In a regulator that brings nitrogen from 3 bar down to 1 bar for a vacuum load lock, a piston on a bellows pulls this poppet down onto its seat as the outlet's pressure rises. The seat is a PCTFE ring with a 4.5 mm throat, opened at 45° to 5.5 mm at its top face; from that face, the piston's flat top, 22 mm across with an M3 × 0.5 thread 8.5 mm deep, lies 12.5 mm below when fully open and 13.7 mm below when shut, and the supply room above is 9 mm across and 5.5 mm high. The poppet must go in from above, since the piston can't pass the throat; it bears 0.2 N m in assembly and a pull of 47 N if the outlet ever reaches 3 bar, and 100 are needed each year.

Everything below the head has to pass a 4.5 mm throat, so the poppet is one slim turned piece that screws down through the seat into the piston. A slot in its head takes the screwdriver. It is 316L, electropolished, because it stands in the clean gas.

A 4.2 mm collar stops on the piston's top. From there to the 5.5 mm circle on the 45° cone is 13.7 mm, so the cone meets the seat's own chamfer exactly at the shut position. The head is 6.5 mm across, 0.5 mm wider than the seat's mouth on each side, and stays 1 mm below the ceiling when open.

The neck is 2.5 mm thick and leaves 11 mm² of throat for the gas. Assembly loads it most: 16 × 200 / (π × 2.5³) = 65 MPa in shear. At 2 mm it would be 127 MPa, beyond the 98 MPa or so at which 316L yields in shear. The pull of 47 N gives only 12 MPa at the thread's 2.2 mm relief. Tightening loads that relief harder: at a friction of 0.15, the 0.2 N m stretches it with 344 N, or 91 MPa, and twists it with 107 N mm, or 51 MPa in shear. Together that is √(91² + 3 × 51²) = 127 MPa, the highest in the piece, against 170 MPa at yield.

CAD program (FreeCAD, mm):

```python
"""Regulator poppet. Screwed through the seat into the piston, with 0.2 N m and a drop of vacuum epoxy; it stands open while there is no pressure, and is drawn so. Heights count from the regulator's underside, 48.5 below the seat's top face."""

import math
import FreeCAD as App
import Part
from FreeCAD import Vector

LEAD_IN = 0.5
UNDERCUT_L = 2
UNDERCUT_DEEP = 1.6
POPPET_SEAT_Z = (46, 48.5)
THROAT = 4.5
POPPET_D = 6.5
POPPET_NECK = 2.5
POPPET_TOP = 53
POPPET_SLOT = (1.5, 1)
POPPET_THREAD, POPPET_THREAD_L, POPPET_COLLAR, POPPET_STROKE = (3, 0.5), 7.5, (4.2, 2), 1.2
SENSING_TOP = 36


def block(x, y, z):
    """A box between two values on each axis."""
    return Part.makeBox(x[1] - x[0], y[1] - y[0], z[1] - z[0], Vector(x[0], y[0], z[0]))


def turned(*profile):
    """A closed profile of (diameter, z), turned about z."""
    points = [Vector(d / 2, 0, z) for d, z in profile]
    section = Part.Face(Part.makePolygon(points + points[:1]))
    return section.revolve(Vector(0, 0, 0), Vector(0, 0, 1), 360)


def screwed(thread, tip, shoulder):
    """The profile of a male thread, from its chamfered tip to the relief at its shoulder."""
    d, pitch = thread
    way = math.copysign(1, shoulder - tip)
    root, relief = d - UNDERCUT_DEEP * pitch, shoulder - way * UNDERCUT_L * pitch
    return [(root, tip), (d, tip + way * (d - root) / 2), (d, relief), (root, relief), (root, shoulder)]


POPPET_APEX = POPPET_SEAT_Z[1] + POPPET_STROKE - THROAT / 2 - LEAD_IN


def poppet_profile():
    (collar, collar_l), tip = POPPET_COLLAR, SENSING_TOP - POPPET_THREAD_L
    return [(0, tip), *screwed(POPPET_THREAD, tip, SENSING_TOP), (collar, SENSING_TOP), (collar, SENSING_TOP + collar_l), (POPPET_NECK, SENSING_TOP + collar_l),
            *((d, POPPET_APEX + d / 2) for d in (POPPET_NECK, POPPET_D)), (POPPET_D, POPPET_TOP), (0, POPPET_TOP)]


width, depth = POPPET_SLOT
poppet = turned(*poppet_profile())
poppet = poppet.cut(block((-POPPET_D, POPPET_D), (-width / 2, width / 2), (POPPET_TOP - depth, POPPET_TOP)))

result = poppet
Part.show(result)
```
